- Body of an 18.5 N m servo motor on a robot arm. It joins the front plate to the rear shield, holds the stator true to the shaft and sheds its heat.
- Distances run backward from the rear face of the front plate.
- Front plate: 177.8 square, with a spigot 145.96 across and 4 long. Its four M12 mounting screws sit on a 200 circle on the diagonals. Their 18 mm heads lie on this face and go in from behind.
- Stator: 149.96 across, from 20 to 123. Windings 144 across stand out 14 at both ends.
- Rear shield: seats at 144, with a spigot 149.96 across and 4 long.
- Four M8 tie screws run from the rear to the front plate on a 165 circle, on the same diagonals.
- Torque: 37 N m peak, 42 N m when the brake slips.
- Dusty welding shop; no fan.
- 80 a year.

The body has to centre three round things and still let a driver reach four screw heads at the corners. I take square 6063 bar, cut the corners and bore it. The cut corners are 180 apart, which leaves 1 mm beside the M12 heads. The flats keep about 14 of wall to carry heat.

The stator slides in from the rear against a shoulder where the bore drops from 150 to 146. The front windings pass through the 146, which also takes the plate's spigot. A fitted bore down to the shoulder would be 124 deep. I stop the seat at 96, so the boring bar stays short, and open the last 28 to 150.3, cut from the front. The stack is then centred over 75 mm, and compound fills the rest. At the 37 N m peak the bond sees 490 N on 35,300 mm², under 0.02 MPa.

The tie screws pass through 9 mm holes with about 3 of metal inside and outside.

The part in build123d (millimetres):

```python
"""Large motor housing. z = 0 is the front plate's mounting face, with the shaft toward +z; the plate's rear face, from which the brief measures, is at z = -20."""

import math
from typing import NamedTuple
from build123d import *

LEAD = 0.5  # lead-in on turned edges and seats
SLIP = 0.04  # play of a pilot or of a bonded seat, off the male diameter
MID_SLIP = 0.08
PITCH = {2.5: 0.45, 3: 0.5, 4: 0.7, 5: 0.8, 6: 1, 8: 1.25, 10: 1.5, 12: 1.75, 16: 2, 20: 1.5, 23: 1, 24: 1.5}  # M20 to M24 are fine threads
CLEARANCE = {2.5: 2.9, 3: 3.4, 4: 4.5, 5: 5.5, 6: 6.6, 8: 9, 10: 11, 12: 13.5, 16: 18}
HEAD = {2.5: (4.5, 2), 3: (5.5, 2.5), 4: (7, 3), 5: (8.5, 4), 6: (10, 5), 8: (13, 6), 10: (16, 8), 12: (18, 10), 16: (24, 14)}  # ISO 4762: head, key
BEARINGS = {"698": (8, 19, 6), "608": (8, 22, 7), "6900": (10, 22, 6), "6204": (20, 47, 14), "6205": (25, 52, 15), "6806": (30, 42, 7)}
WAVE_WASHERS = {"6900": (17.8, 21.6, 0.3, 1.2), "6806": (35, 41.6, 0.5, 2), "6205": (43.5, 51.6, 0.6, 2.4)}  # for each bearing: bore, outside, strip, working height; free, they are 2.1, 4 and 4.8 high
WASHERS = {5: (5.3, 10, 1), 6: (6.4, 12, 1.6), 8: (8.4, 16, 1.6)}  # ISO 7089
X, Y, Z = Vector(1, 0, 0), Vector(0, 1, 0), Vector(0, 0, 1)
FLIP = Rot(180, 0, 0)


def seat(origin, z, x=X):
    """A place whose z axis stands on a face."""
    return Plane(origin, x_dir=x, z_dir=z).location


def up(z):
    return Pos(0, 0, z)


def circle(pcd, count, start=0, at=Location()):
    """Places on a bolt circle."""
    turns = [math.radians(start + 360 * k / count) for k in range(count)]
    return tuple(at * Pos(pcd / 2 * math.cos(a), pcd / 2 * math.sin(a)) for a in turns)


def sketch(points, plane=Plane.XY):
    """A face from corners (u, v) or (u, v, radius)."""
    face = Face(Wire.make_polygon([(p[0], p[1], 0) for p in points]))
    for u, v, radius in (p for p in points if len(p) == 3):
        face = face.fillet_2d(radius, [min(face.vertices(), key=lambda c: math.hypot(c.X - u, c.Y - v))])
    return plane * (face if face.normal_at().Z > 0 else -face)


def half_section(profile):
    return sketch(profile, Plane.XZ)


def spun(profile, at=Location()):
    """The solid of a profile (radius, z) about z."""
    return at * Solid.revolve(half_section(profile), 360, Axis.Z)


def steps(*rows):
    """A stepped outline from rows (diameter, from z, to z)."""
    return [(d / 2, z) for d, z0, z1 in rows for z in (z0, z1)]


def broken(profile, size=LEAD):
    """The profile with a lead-in on each square outside corner."""
    n = len(profile)
    sense = sum(profile[k - 1][0] * profile[k][1] - profile[k][0] * profile[k - 1][1] for k in range(n))
    out = []
    for k, (r, z) in enumerate(profile):
        a, b = Vector(profile[k - 1]) - Vector(r, z), Vector(profile[(k + 1) % n]) - Vector(r, z)
        if r > 0 and abs(a.dot(b)) < 1e-6 and b.cross(a).Z * sense > 0 and min(a.length, b.length) >= 1.9 * size:
            out += [(r + v.X * size / v.length, z + v.Y * size / v.length) for v in (a, b)]
        else:
            out.append((r, z))
    return out


def octagon(flats, corners, radius=None):
    """A square with cut corners: half sizes across the flats and across the cut corners."""
    a, c = flats, corners * math.sqrt(2) - flats
    return [(*p, radius) if radius else p for p in ((a, -c), (a, c), (c, a), (-c, a), (-a, c), (-a, -c), (-c, -a), (c, -a))]


class Drilling(NamedTuple):
    """Equal holes, each along -z of its place. kind: clear, blind, ream, blind ream, tap or blind tap."""
    spots: tuple
    d: float
    depth: float
    kind: str = "clear"

    def at(self, place):
        return self._replace(spots=tuple(place * s for s in self.spots))

    @property
    def drill_d(self):
        return round(self.d - PITCH[self.d] + 0.001, 2 if self.d < 3 else 1) if "tap" in self.kind else self.d

    @property
    def drill_depth(self):
        return self.depth + (2 * PITCH[self.d] if self.kind == "blind tap" else 0)

    def cutters(self):
        r, core, end = self.d / 2, self.drill_d / 2, -self.drill_depth
        floor = [(0, -self.depth)]
        if self.kind == "blind tap":
            floor = [(core, -self.depth), (core, end), (0, end - 0.6 * core)]
        elif "blind" in self.kind:
            floor = [(0, end - 0.6 * r)]
        over = 0 if "blind" in self.kind else 0.3
        tool = spun([(0, 0.3), (r, 0.3), (r, -self.depth - over), *[(u, v - over) for u, v in floor]])
        return [s * tool for s in self.spots]


class Pocket(NamedTuple):
    """A round face or seat, milled down to its place. cored: the hole that is there; island: a spigot that stays."""
    place: Location
    d: float
    deep: float
    cored: float = 0
    lead: float = 0
    island: float = 0

    def at(self, place):
        return self._replace(place=place * self.place)

    def cutters(self):
        r, inner, top = self.d / 2, self.island / 2, self.deep + 0.5
        wall = [(r, self.deep - self.lead), (r + self.lead + 0.5, top)] if self.lead else [(r, top)]
        return [spun([(inner, 0), (r, 0), *wall, (inner, top)], self.place)]


class Flat(NamedTuple):
    """An oblong face or slot with round corners, milled down to its place."""
    place: Location
    length: float
    width: float
    deep: float
    corner: float = 8

    def at(self, place):
        return self._replace(place=place * self.place)

    def cutters(self):
        with BuildSketch() as outline:
            if 2 * self.corner < self.width:
                RectangleRounded(self.length, self.width, self.corner)
            else:
                SlotOverall(self.length, self.width)
        return [self.place * Solid.extrude(outline.sketch.face(), (0, 0, self.deep + 0.5))]


class Bolts(NamedTuple):
    """Socket screws: their heads bear at the spots, and the thread begins a grip further down."""
    spots: tuple
    m: float
    length: float
    grip: float
    washer: float = 0  # its thickness, which is part of the grip

    def at(self, place):
        return self._replace(spots=tuple(place * s for s in self.spots))

    def clear(self, skip=0, depth=None):
        skip += self.washer
        return Drilling(tuple(s * up(-skip) for s in self.spots), CLEARANCE[self.m], depth or self.grip - skip)

    def tapped(self, through=None):
        spots = tuple(s * up(-self.grip) for s in self.spots)
        if through:
            return Drilling(spots, self.m, through, "tap")
        return Drilling(spots, self.m, math.ceil(self.length - self.grip + 1.5 * PITCH[self.m]), "blind tap")

    def sunk(self, deep):
        d = WASHERS[self.m][1] if self.washer else HEAD[self.m][0]
        return [Pocket(s * up(-self.washer), d + (1 if self.m < 8 else 2), deep) for s in self.spots]


def machine(*features):
    """Cuts seats, faces and holes from the piece that is being built."""
    for feature in features:
        add(feature.cutters(), mode=Mode.SUBTRACT)


SEAL_W = 7
SEAL_BOSS = (28, 9)  # on the small motor's face: diameter, height
PLUG_APART = 42
PLUG_PAD = 6
WRIST_PLUG_BOLTS = Bolts((Pos(13, 4, 4), Pos(13, -4, 4)), 2.5, 8, 4)
GUIDE_H = 14  # the liner's guide lies under the brake screws of the hollow motor
COVER_WALL, COVER_FLANGE = 4, 8
PLATE_T = 20
STATOR_SEAT, STATOR_RELIEF = 96, 0.3  # the deepest seat, and how much wider the bore is beyond it, where retaining compound fills the gap


class Motor(NamedTuple):
    name: str
    size: float  # across the housing
    stator: tuple  # outside, bore, stack length, end turns
    rotor_bore: float
    front: str  # bearings
    rear: str
    nose: tuple  # shaft end: diameter, length
    spigot: float
    mount: tuple  # bolt circle, screws, thread
    ties: tuple  # bolt circle, thread, length
    brake: tuple  # diameter, length, screw thread, screw length
    torque: float  # rated, N m
    seal: float = 0  # outside of its shaft seal; the hollow motor's reducer has one of its own
    bore: float = 0

    @property
    def framed(self):
        """The large motors have a square front plate, a housing bored from bar and a cover."""
        return self.size > 100

    @property
    def lip(self):
        return 4 if self.framed else 2

    @property
    def flange_t(self):
        return PLATE_T if self.framed else 8 if self.bore else 6

    @property
    def shield_t(self):
        return 16 if self.framed else 9

    @property
    def encoder_l(self):
        return 20 if self.framed else 12

    @property
    def room_z(self):
        return -self.flange_t - self.lip

    @property
    def spring_z(self):
        """The rear bearing locates the shaft. The front one slides in its bore, and a wave washer between these two faces preloads both."""
        face = self.room_z + BEARINGS[self.front][2]
        return face, face + WAVE_WASHERS[self.front][3]

    @property
    def front_z(self):
        return SEAL_BOSS[1] if self.seal and not self.framed else self.lip

    @property
    def seal_z(self):
        """The seal's closed back; its lip faces the grease."""
        return self.front_z - 1 - SEAL_W

    @property
    def stack_z(self):
        top = self.room_z - self.stator[3] - 2
        return top, top - self.stator[2]

    @property
    def shield_z(self):
        return self.stack_z[1] - self.stator[3] - 3 - self.lip

    @property
    def seat_z(self):
        return min(self.shield_z + STATOR_SEAT, self.stack_z[0])

    @property
    def relief(self):
        """The bore between a long stator's seat and its shoulder: diameter, from z, to z."""
        return (self.stator[0] + STATOR_RELIEF, self.seat_z, self.stack_z[0]) if self.seat_z < self.stack_z[0] else None

    @property
    def brake_z(self):
        return self.shield_z - self.shield_t

    @property
    def encoder_z(self):
        return self.brake_z - self.brake[1]

    @property
    def end_z(self):
        return self.encoder_z - self.encoder_l - (COVER_WALL + 2) * self.framed

    @property
    def tail(self):
        return BEARINGS[self.rear][0] - 1

    @property
    def corners(self):
        return self.mount[0] / 2 - HEAD[self.mount[2]][0] / 2 - 1

    @property
    def mount_spots(self):
        return circle(self.mount[0], self.mount[1], 180 / self.mount[1], FLIP * up(self.flange_t))

    @property
    def tie_bolts(self):
        pcd, m, length = self.ties
        head = self.brake_z - COVER_FLANGE * self.framed
        return Bolts(circle(pcd, 4, 45, FLIP * up(-head)), m, length, (-self.flange_t if self.framed else self.shield_z) - head)

    @property
    def brake_bolts(self):
        d, length, m, screw = self.brake
        over = 2 + GUIDE_H * bool(self.bore)
        return Bolts(circle(d - HEAD[m][0] - 1, 3, 60, FLIP * up(over - self.encoder_z)), m, screw, length + over)

    @property
    def mount_bolts(self):
        return Bolts(self.mount_spots, self.mount[2], 40 if self.framed else self.flange_t + 8, self.flange_t)

    @property
    def encoder_d(self):
        return min(self.brake[0] - 2 * HEAD[self.brake[2]][0] - 3, 60)

    @property
    def lead_spot(self):
        """The flat on a wrist motor that takes the socket for phases, earth and brake."""
        return seat((self.stator[0] / 2 + 5, 0, self.shield_z + 6), X, Z)

    @property
    def encoder_socket(self):
        return seat((self.encoder_d / 2 + 4.5, 0, self.encoder_z - 7), Y)

    @property
    def plug_spots(self):
        return tuple(seat((self.brake[0] / 2 + 10 + PLUG_PAD, side * PLUG_APART / 2, self.end_z + 22), X, Z) for side in (1, -1))


LARGE = Motor("Large", 177.8, (150, 90, 103, 14), 50, "6205", "6204", (24, 50), 114.3, (200, 4, 12), (165, 8, 180), (116, 44, 5, 55), 18.5, 40)
SMALL = Motor("Small", 60, (48, 27, 28, 5), 12, "6900", "698", (8, 25), 50, (71, 4, 4), (54, 2.5, 14), (46, 19, 2.5, 25), 0.65, 22)
SMALL_FLANGE = 61


def motor_front_bores(m):
    """From the inside: the seat of the front bearing and its wave washer, a web, and the seat of the seal."""
    floor, web = m.spring_z[1], min(math.floor(WAVE_WASHERS[m.front][0] - 0.5), (m.seal or m.size) - 4)
    mouth = [(web, floor, m.seal_z), (m.seal, m.seal_z, m.front_z)] if m.seal else [(web, floor, m.front_z)]
    return steps((BEARINGS[m.front][1] + SLIP, m.room_z, floor), *mouth)


def motor_housing_profile(m, relieved=True):
    d, top = m.stator[0], m.stack_z[0]
    if m.framed:
        front = [m.relief, (d - 4, top, -m.flange_t)] if relieved and m.relief else [(d - 4, m.seat_z, -m.flange_t)]
        return broken(steps((1.5 * m.size, -m.flange_t, m.shield_z), (d, m.shield_z, m.seat_z), *front))
    boss = [(SEAL_BOSS[0], m.front_z, m.lip)] * bool(m.seal)
    return broken([*steps(*boss, (m.spigot - (SLIP if m.bore else MID_SLIP), m.lip, 0), (m.mount[0] + 8, 0, -m.flange_t), (m.size - SLIP, -m.flange_t, m.shield_z), (d, m.shield_z, top),
                          (d - 3, top, m.room_z)), *motor_front_bores(m)])


def motor_housing_holes(m):
    if m.framed:
        return [m.tie_bolts.clear(COVER_FLANGE + m.shield_t)]
    return [Drilling(m.mount_spots, CLEARANCE[m.mount[2]], m.flange_t), m.tie_bolts.tapped(), Drilling((m.lead_spot,), 5, 6), WRIST_PLUG_BOLTS.at(m.lead_spot).tapped(6)]


def motor_housing_flats(m):
    sides = [Flat(Rot(0, 0, 90 * k) * Pos(0, SMALL_FLANGE / 2 + 10, -m.flange_t - 0.5), 72, 20, m.flange_t + 0.5) for k in range(4)] * (m is SMALL)
    return [] if m.framed else [Flat(m.lead_spot * Pos(5, 0), 26, 36, m.size / 2 - m.lead_spot.position.X, 3.2), *sides]


CABLE_CLAMP_H = 26


def way_on(body, place, *points):
    return [(body, (place * Pos(p)).position) for p in points]


def through(body, clamp, height=CABLE_CLAMP_H, sense=-1):
    return way_on(body, clamp * up(height), (-16 * sense, 0, 0), (16 * sense, 0, 0))


m = LARGE

with BuildPart() as housing:
    revolve(half_section(motor_housing_profile(m)), Axis.Z)
    if m.framed:
        extrude(sketch(octagon(m.size / 2, m.corners, 6)), m.shield_z, mode=Mode.INTERSECT)
    machine(*motor_housing_flats(m), *motor_housing_holes(m))

result = housing.part
```
